Job: the power button of a portable outdoor instrument, pressed in the dark. 30,000 a year.

Datum: the button's axis and the seat plane inside the side panel. The panel's hole is 19.8 across, and the curved skin lies 2.5 in front of the seat at the middle, about 2.2 at the sides. The button must sit flush and can't fall out.

Behind it is a 5 N switch with 0.25 of travel; its tip is 0.7 behind the seat. A foam pad, 4 across and 1 thick, goes between button and switch. It should be squeezed by about 0.35 at rest, so that nothing rattles.

Around the button, behind the seat, lies a light ring with a bore of 22.6. At the bottom the ring has a notch 2.4 wide, out to radius 12.6, to keep the button from turning. Nothing may touch the ring when the button moves.

A moulded polycarbonate cap, 19.4 across, leaves 0.2 round it in the panel's hole. Its front follows the skin. A flange of 22 behind the seat keeps it in and clears the light ring by 0.3.

The back is hollowed, which leaves a face of about 1.5 round the stem and a 1.3 skirt, so that the face doesn't sink there as it cools. A central stem, 4 across, ends 0.05 behind the seat. That leaves 0.65 for the 1 mm pad: squeezed by the 0.35 asked for. Over the stem the plastic is about 2.55 thick, so a faint sink can still show in the middle of the face; a fine texture in the mould hides it.

A tab 2 wide reaches to radius 12.3 in the ring's notch, with 0.2 on each side. At the top the flange has a flat, 0.5 deep. The gate goes there, and its stub has 0.8 to the ring.

The model, in build123d:

```python
"""Button, drawn in its place in the instrument: its axis runs along X at Y 0, Z 122.4, the seat plane is X -47.5, and the front looks towards -X."""

import functools
import math
from build123d import *

HALF_W, HALF_D, HEIGHT, BODY_Z = 50.2, 30.35, 183.6, 7.5
ROWS = [(BODY_Z, 34.5, 12), (8.8, 39.7, 18), (12.4, 43.8, 23.3), (16, 45.9, 25.3), (24, 48.2, 27.3), (35, 49.4, 28.5), (58, 50.1, 29.7), (100, HALF_W, HALF_D),
        (122, 50, 30.2), (149, 49.3, 29.2), (160, 48.4, 28.1), (167, 47.1, 27.2), (171, 45.6, 26.4), (174.5, 43.6, 25.3), (178, 40, 23.6), (180.5, 35.5, 21.3),
        (182.2, 28, 17), (183.1, 18, 11), (HEIGHT, 5, 3)]  # height, half width, half depth
PLAN = [(1, 0), (0.996, 0.27), (0.982, 0.52), (0.952, 0.69), (0.882, 0.79), (0.76, 0.86), (0.55, 0.935), (0.28, 0.985), (0, 1)]  # a quarter of each section
DRAFT = 1
GATE_FLAT = 0.5
BUTTON_Z = 122.4
BUTTON_D = 19.4
KEY_BOARD_X = -43.3
KEY_BOARD_T = 1
KEY_SEAT_X = -47.5
SWITCH_H = 2.5
STEM_D, STEM_PAD_T, BUTTON_FLANGE = 4, 1, 1.3
BUTTON_FLAT_Z = BUTTON_Z + BUTTON_D / 2 + BUTTON_FLANGE - GATE_FLAT
STEM_X = KEY_BOARD_X - KEY_BOARD_T - SWITCH_H - STEM_PAD_T + 0.35  # the foam on the stem is squeezed by 0.35
CUT, KEEP = Mode.SUBTRACT, Mode.INTERSECT


def tan(degrees):
    return math.tan(math.radians(degrees))


def across(x):
    return Plane.YZ.offset(x)


def rect(x0, x1, y0, y1):
    return [(x0, y0), (x1, y0), (x1, y1), (x0, y1)]


def outline(points, radius=0):
    with BuildSketch(mode=Mode.PRIVATE) as sketch:
        turn = sum(a[0] * b[1] - a[1] * b[0] for a, b in zip(points, points[1:] + points[:1]))
        Polygon(*(points if turn > 0 else points[::-1]), align=None)
        if radius:
            fillet(sketch.vertices(), radius)
    return sketch.sketch


def pad(on, shape, height, draft=0, radius=0, mode=Mode.ADD):
    """Extrudes an outline from a plane, narrowing by the draft."""
    face = (on * (outline(shape, radius) if isinstance(shape, list) else shape)).face()
    way = on.z_dir * math.copysign(1, height)
    extrude(face if face.normal_at().dot(way) > 0 else -face, abs(height), taper=draft, mode=mode)


def turn(profile, mode=Mode.ADD, at=Plane.XY):
    """Revolves a profile of (radius, height) about the plane's normal."""
    face = Plane(at.origin, at.x_dir, -at.y_dir) * outline(profile)
    revolve(face.face(), Axis(at.origin, at.z_dir), mode=mode)


def even(rows, count):
    """Rows at even steps, on curves that pass through the given ones and never overshoot them."""
    steps = [math.dist(a[:2], b[:2]) for a, b in zip(rows, rows[1:])]
    rates = [[(v - u) / h for u, v in zip(a, b)] for a, b, h in zip(rows, rows[1:], steps)]
    slopes = [rates[0], *([2 * p * q / (p + q) if p * q > 0 else 0 for p, q in zip(a, b)] for a, b in zip(rates, rates[1:])), rates[-1]]
    out = []
    for i in range(count):
        s, k = i * sum(steps) / (count - 1), 0
        while k < len(steps) - 1 and s > steps[k]:
            s, k = s - steps[k], k + 1
        t, h = s / steps[k], steps[k]
        out.append([(1 + 2 * t) * (1 - t) ** 2 * a + t * (1 - t) ** 2 * h * p + t * t * (3 - 2 * t) * b + t * t * (t - 1) * h * q for a, b, p, q in zip(rows[k], rows[k + 1], slopes[k], slopes[k + 1])])
    return out


def skin_rows(inset):
    mid = (HEIGHT + BODY_Z) / 2
    return [(mid + (z - mid) * (1 - inset / (HEIGHT - mid)), a * (1 - inset / HALF_W), b * (1 - inset / HALF_D)) for z, a, b in even(ROWS, 44)]


def section(plan, a, b, z, ways, x0=0, lean=(0, 0)):
    """A smooth line through a plan of unit size, a wide and b deep. It leans along x, and both ways along y, for draft."""
    run = [0]
    for p, q in zip(plan, plan[1:]):
        run.append(run[-1] + math.hypot((q[0] - p[0]) * HALF_W, (q[1] - p[1]) * HALF_D))
    tangents = [Vector(x * a / HALF_W, y * b / HALF_D, lean[0] * x * a / HALF_W) for x, y in ways]
    return Edge.make_spline([Vector(x0 + x * a, y * b, z + lean[0] * x * a + lean[1] * abs(y) * b) for x, y in plan], tangents, parameters=run, scale=False)


def closed_section(quarter, a, b, z, fall=0):
    side = quarter[::-1] + [(x, -y) for x, y in quarter[1:]]
    plan = side + [(-x, y) for x, y in side[-2::-1]]
    return Wire([section(plan, a, b, z, [(1, 0), (1, 0)], lean=(0, -fall))])


@functools.cache
def pillow(inset=0):
    """The instrument's whole outer skin as a solid, or the room that lies so far inside it."""
    rows = skin_rows(inset)
    falls = [tan(DRAFT) * (k / len(rows)) ** 2 for k in range(len(rows) - 1)] + [0]  # the top falls away from the seam
    return Solid.make_loft([closed_section(PLAN, a, b, z, fall) for (z, a, b), fall in zip(rows, falls)])


r, stem = BUTTON_D / 2, STEM_X - KEY_SEAT_X
with BuildPart() as button:
    turn([(0, -4), (r, -4), (r, 0), (r + BUTTON_FLANGE, 0), (r + BUTTON_FLANGE, 1.1), (r - 1.2, 1.1), (r - 1.3, -1), (STEM_D / 2 + 0.1, -1), (STEM_D / 2, stem), (0, stem)], at=Plane((KEY_SEAT_X, 0, BUTTON_Z), (0, 1, 0), (1, 0, 0)))
    add(pillow(), mode=KEEP)
    pad(across(KEY_SEAT_X), rect(-1, 1, BUTTON_Z - r - 2.6, BUTTON_Z - r), 1.1)
    pad(across(KEY_SEAT_X), rect(-r, r, BUTTON_FLAT_Z, BUTTON_FLAT_Z + 1), 2, mode=CUT)  # keeps the gate off the light ring

result = button.part
```
